The receiver of an optical module handles very weak currents a few millimetres from four strong laser lines. It needs a screen, which also guards its bare bond wires. One goes in each of 100,000 modules a year.

Datum: the photodiodes' centre on the board's surface; x points away from the incoming fibres.
- A glass fibre block, 2.0 wide and 1.5 high, comes in from x -5.5 to 0.15.
- The amplifier die and its wires reach to x 2.6 and y ±1.2.
- Signal tracks leave on the surface towards a chip that starts at x 4.3, and must not be touched.
- Neighbours leave y -2.0 to +2.3 free. The roof is 4.5 above the board, but from x 0.5 on it comes down to 2.65 wherever y is below -0.5.
- The board offers ground at both sides.

I fold a small hood from 0.2 nickel silver, which conducts and takes silver epoxy without plating; a progressive die makes all its bends.

Outside it is 7.0 long, 3.6 wide and 2.1 high. The inside, 3.2 x 1.9, clears the fibre block by 0.4 above and the side wires by 0.4. Both side walls stand on the board, where they can be glued to ground. The end towards the fibres is open, since the glass block passes through it.

At the other end a skirt closes the hood but stops 0.3 above the board, over the outgoing tracks. It is only 2.4 wide and the side walls stop short of it, so the three bends do not meet at a corner and the strip folds without tearing. The small corner gaps that remain are the price of folding instead of drawing.

The model, in CadQuery:

```python
"""Receiver shield. Here x = 0 is the open end, which sits at x -3.2 from the photodiodes' centre; z = 0 is the board's surface."""

import cadquery as cq

FOIL = 0.2
SKIRT_GAP = 0.3
SHIELD_L = 7.0
SHIELD_W = 3.6
SHIELD_H = 2.1

# bends have an inside radius of one thickness
roof_l = SHIELD_L - 3 * FOIL
channel = (
    cq.Workplane("XY")
    .box(roof_l, SHIELD_W, SHIELD_H, centered=(False, True, False))
    .edges("|X and >Z")
    .fillet(2 * FOIL)
)
channel_inside = (
    cq.Workplane("XY")
    .box(roof_l, SHIELD_W - 2 * FOIL, SHIELD_H - FOIL, centered=(False, True, False))
    .edges("|X and >Z")
    .fillet(FOIL)
)

skirt_w = SHIELD_W - 6 * FOIL
skirt_h = SHIELD_H - SKIRT_GAP
skirt = (
    cq.Workplane("XY", origin=(0, 0, SKIRT_GAP))
    .box(SHIELD_L, skirt_w, skirt_h, centered=(False, True, False))
    .edges("|Y and >X and >Z")
    .fillet(2 * FOIL)
)
skirt_inside = (
    cq.Workplane("XY", origin=(0, 0, SKIRT_GAP))
    .box(SHIELD_L - FOIL, skirt_w, skirt_h - FOIL, centered=(False, True, False))
    .edges("|Y and >X and >Z")
    .fillet(FOIL)
)

result = channel.cut(channel_inside).union(skirt.cut(skirt_inside))
```
